Design a propeller that turns anticlockwise, seen from above, and lifts 12 g at 34,000 rpm with 0.5 mN·m from its motor. Unloaded, the motor could reach 50,000 rpm. The datum is the top of the motor housing, on the motor's axis: a plain steel shaft, 0.8 mm across, stands 3.7 mm out of it. The neighbouring rotors have their axes 44 mm away and are of the same diameter.

It flies indoors on a child's toy. Fingers can reach it while it spins, it should come off in a hard crash rather than break, and a child must be able to pull it off and tell it from the clockwise kind. The craft's arms are marked underneath, with two pips where an anticlockwise propeller belongs and one where a clockwise one does. Each craft carries two, which makes 200,000 a year.

A diameter of 40 mm leaves 4 mm between neighbouring tips. I mould the propeller in polypropylene, which is light and bends on a hit. The blades are 0.8 mm thick with blunt 0.5 mm edges for the sake of fingers. Their pitch is 25 mm, eased near the hub, and they are widest, 5.3 mm, at a radius of 13 mm.

A blade of about 0.05 g, centred 11 mm out, pulls with some 7 N at 34,000 rpm. On 1.5 mm² at the root that is 5 MPa, and 10 MPa at 50,000 rpm, well under the material's yield.

The bore is square, 0.76 mm across the flats, and presses on the round shaft; its corners take the plastic that the shaft displaces. There is no barb, so the hub can let go. The bore is 2.9 mm deep, so the hub stops 0.8 mm above the housing, room for a fingernail. Two pips on each blade mark the hand and keep the balance.

CAD program (build123d, mm):

```python
"""Propeller CCW. The origin is on the axis at the hub's underside, 0.8 above the top of the motor housing; POD_TOP, MOTOR_Z and PROP_Z count from the craft's floor."""

import functools
import math
from build123d import *

DRAFT = 1  # degrees, on moulded walls
WALL = 0.8
PIP = (0.9, 0.3, 1.6)  # diameter, height, pitch: one marks a clockwise propeller and its arm, two an anticlockwise one
POD_TOP = 32
MOTOR_SHAFT = 0.8
MOTOR_E = 4.5
MOTOR_Z = POD_TOP - WALL
PROP_D = 40
PROP_PITCH = 25
PROP_GAP = 0.8  # under the hub, for a fingernail or a propeller wrench
PROP_Z = POD_TOP + PROP_GAP
HUB = (3.2, 4.6)
BLADE_Z = 2.4
BLADE_T = 0.8  # at most, in the middle of the chord
BLADE_EDGE = 0.5  # blunt, as a toy's must be
BLADE_STEEPEST = 28
BLADE = [(0.9, 2.2), (3, 2.8), (6, 3.9), (9.5, 4.9), (13, 5.3), (16, 4.9), (18.3, 3.8), (19.5, 2.4), (PROP_D / 2, 1.1)]  # radius, chord
BLADE_PIP_AT = 5.4
SHAFT_GRIP = 0.04  # across the flats of a square bore, whose corners take what the shaft displaces
UP = (Align.CENTER, Align.CENTER, Align.MIN)


def polar(radius, angle, z=0.0, across=0.0):
    """A point so far out along a direction, and so far to the left of it."""
    return Vector(radius, across, z).rotate(Axis.Z, angle)


def lean(height, angle=DRAFT):
    return height * math.tan(math.radians(angle))


def pips(hand, middle):
    """Where the marks of a hand lie along a line."""
    return [middle] if hand < 0 else [middle - PIP[2] / 2, middle + PIP[2] / 2]


def blade_angle(radius):
    """One pitch along the blade, eased off at the root."""
    return min(math.degrees(math.atan(PROP_PITCH / (2 * math.pi * radius))), BLADE_STEEPEST)


@functools.cache
def plain_propeller():
    """Anticlockwise, without its marks."""
    with BuildPart() as blade:
        for radius, chord in BLADE:
            with BuildSketch(Plane.YZ.offset(radius)):  # a flat-bottomed aerofoil; the leading edge is the high one
                angle, middle, edge = blade_angle(radius), Vector(0, BLADE_Z), Vector(0, BLADE_EDGE / 2)
                lead, bulge = polar(chord / 2, angle), polar(min(BLADE_T - BLADE_EDGE, chord / 10), angle + 90)
                with BuildLine():
                    ThreePointArc(middle + lead + edge, middle + edge + bulge, middle - lead + edge)
                    Polyline(middle - lead + edge, middle - lead - edge, middle + lead - edge, middle + lead + edge)
                make_face()
        loft()
    with BuildPart() as propeller:
        with BuildSketch(Plane.XZ) as profile:
            r, height = HUB[0] / 2, HUB[1]
            Polygon((0, 0), (r - lean(BLADE_Z - 1.2, 2), 0), (r, BLADE_Z - 1.2), (r, height), (0, height), align=None)
            fillet(profile.vertices().group_by(Axis.Y)[-1].sort_by(Axis.X)[-1], 1)
        revolve(axis=Axis.Z)
        with PolarLocations(0, 2, 0):
            add(blade.part)
        bore = MOTOR_SHAFT - SHAFT_GRIP
        Box(bore, bore, MOTOR_Z + MOTOR_E - PROP_Z, align=UP, mode=Mode.SUBTRACT)  # press fit on the 0.8 motor shaft; no barb, as it must come off in a crash
        Cone(MOTOR_SHAFT / 2 + 0.2, bore / 2 - 0.05, 0.3, align=UP, mode=Mode.SUBTRACT)
    return propeller.part


def blade_pips(hand):
    """The marks of a hand, on the back of both blades so that they balance."""
    with BuildPart() as marks:
        with Locations(*[(side * radius, 0, BLADE_Z + 0.1) for side in (-1, 1) for radius in pips(hand, BLADE_PIP_AT)]):
            Cone(PIP[0] / 2, PIP[0] / 2 - 0.1, BLADE_T / 2 + PIP[1] + 0.1, align=UP)
    return marks.part


with BuildPart() as propeller:
    add([plain_propeller(), blade_pips(1)])

result = propeller.part
```
